- It lets the small tip of a puzzle's corner turn by itself, with a click every 120 degrees. Distances run along the axis from the puzzle's middle.
- Corner piece: a bore of 8.5 mm at its floor, 16.6 mm out, widening by 0.6 degrees a side up to the top at 34.4 mm. In it stands a sleeve, 4.8 mm across at its top, 31.5 mm out, and 5.1 mm at the floor.
- On the sleeve: a 6 mm washer, whose rim keeps this part in, then a 4.2 mm spring and a 4.8 mm screw head up to 41.1 mm. A screwdriver must reach it.
- Click ball: 4 mm, centred 33.7 mm out and 7.4 mm off the axis, pushing outward with 1.3 N.
- Tip: removable, three-sided, with its rim at 34.8 mm. Three beads, 7.9 mm from the axis, hook in at 35.6 mm. Inside, ribs leave a 9.5 mm circle at 37.3 mm, which narrows outward by 0.6 degrees a side.
- Loads: 15 N pull; knocks on the tip's point.
- 1,200,000 a year.

This is a bearing inside and out, so I choose acetal. The bush is 8.2 mm at its end and tapers with the bore, which keeps 0.3 mm of play and gives the mould its draft. A 6.2 mm well takes washer, spring and screw head. Its floor has a 5.0 mm hole round the sleeve, so the washer catches only a narrow ring and drags little.

The flange is a triangle, which keys the tip. Its sides lie 7.9 mm from the axis, with a barb out to 8.2 mm for the beads to catch under. Above the barb the sides slope in and lead the tip on. The mould parts at the barb's crest, so there is no undercut.

Three conical recesses under the flange make the clicks. They are 1.0 mm deep in 2.5 mm of plastic.

Against knocks, a 9.4 mm boss rises 6.5 mm between the tip's ribs and covers the screw head by 2.7 mm.

The part in CadQuery (millimetres):

```python
"""Carrier."""

from math import acos, cos, degrees, radians, sqrt, tan
import cadquery as cq

CELL = 34  # side of one of the nine triangles of a face
CUT = CELL / sqrt(24)  # the plane on which a layer turns
SPREAD = degrees(acos(-1 / 3))  # between two axes
LEAN = SPREAD - 90  # of a face to an axis
GAP = 0.2  # running clearance
DRAFT = 0.6
PLAY, LEAD_IN = 0.3, 0.3  # on the diameter of a journal, and the chamfer at its end
TIP_BASE = 5 * CUT + GAP / 2
HUB_END = 14.6
HEAD_SEAT = 39
WASHER_T = 0.5
AXIS_SPRING = {"wire": 0.5, "outer": 4.2, "active_coils": 8, "free_length": 9.8, "fitted_length": 7}
SPRING_SEAT = HEAD_SEAT - AXIS_SPRING["fitted_length"]
WASHER_SEAT = SPRING_SEAT - WASHER_T
SLEEVE_D, SLEEVE_FOOT = 4.8, HUB_END + 2
BUSH_D, BUSH_BORE, BUSH_END = 8.5, 6.2, SLEEVE_FOOT + PLAY
FLANGE_R, FLANGE_T, FLANGE_CORNER = 7.9, 2.5, 2  # FLANGE_R: to the middle of a side
FLANGE_TOP = TIP_BASE + FLANGE_T
BARB, BARB_AT = 0.3, TIP_BASE + 1.1
BARB_R = FLANGE_R + BARB
BOSS_D = 9.4
BOSS_H = 6.5
BALL_D = 4
TIP_ORBIT, TIP_CLICK, TIP_SLOPE = 7.4, 0.9, 35


def recess(click, slope):
    """Conical seat of a detent ball, sunk along z."""
    slope, depth = radians(slope), click + GAP / 2
    rim = (BALL_D / 2 / cos(slope) - BALL_D / 2 + click) / tan(slope)
    return cq.Solid.makeCone(rim, rim - depth / tan(slope), depth)


def triangle(z, inradius, corner):
    return cq.Workplane("XY", origin=(0, 0, z)).polygon(3, 4 * (inradius - corner)).offset2D(corner)


def turned(*profile):
    """Solid of revolution about z, from points (radius, z)."""
    return cq.Workplane("XZ").polyline(profile).close().revolve(360, (0, 0, 0), (0, 1, 0))


# its tapered sides lead the tip's beads on
barb_top = triangle(BARB_AT, BARB_R, FLANGE_CORNER).extrude(FLANGE_TOP - BARB_AT, taper=LEAN)
barb_foot = triangle(BARB_AT, BARB_R, FLANGE_CORNER).extrude(-BARB, taper=45)
flange = triangle(TIP_BASE, FLANGE_R, FLANGE_CORNER - BARB).extrude(BARB_AT - BARB - TIP_BASE)

draft = tan(radians(DRAFT))

# bush that turns in the corner piece
bush_r = (BUSH_D - PLAY) / 2
bush = turned(
    (0, BUSH_END),
    (bush_r - LEAD_IN, BUSH_END),
    (bush_r + LEAD_IN * draft, BUSH_END + LEAD_IN),
    (bush_r + (TIP_BASE - BUSH_END) * draft, TIP_BASE),
    (0, TIP_BASE),
)

# boss that steadies the tip
boss_top = FLANGE_TOP + BOSS_H
boss_r = BOSS_D / 2 - BOSS_H * draft
boss = turned(
    (0, FLANGE_TOP),
    (BOSS_D / 2, FLANGE_TOP),
    (boss_r + LEAD_IN * draft, boss_top - LEAD_IN),
    (boss_r - LEAD_IN, boss_top),
    (0, boss_top),
)

# well for washer, spring and screw head
well = turned(
    (0, WASHER_SEAT),
    (BUSH_BORE / 2, WASHER_SEAT),
    (BUSH_BORE / 2 + (boss_top - WASHER_SEAT) * draft, boss_top),
    (0, boss_top),
)

# bore round the corner piece's sleeve
bore_r = (SLEEVE_D + GAP) / 2
bore = turned(
    (0, BUSH_END),
    (bore_r + (WASHER_SEAT - BUSH_END) * draft, BUSH_END),
    (bore_r, WASHER_SEAT),
    (0, WASHER_SEAT),
)

seat = recess(TIP_CLICK, TIP_SLOPE)
seats = (
    cq.Workplane("XY", origin=(0, 0, TIP_BASE))
    .polarArray(TIP_ORBIT, 0, 360, 3)
    .eachpoint(lambda loc: seat.moved(loc), useLocalCoordinates=True)
)

result = (
    flange.union(barb_foot)
    .union(barb_top)
    .union(bush)
    .union(boss)
    .cut(well)
    .cut(bore)
    .cut(seats)
)
```
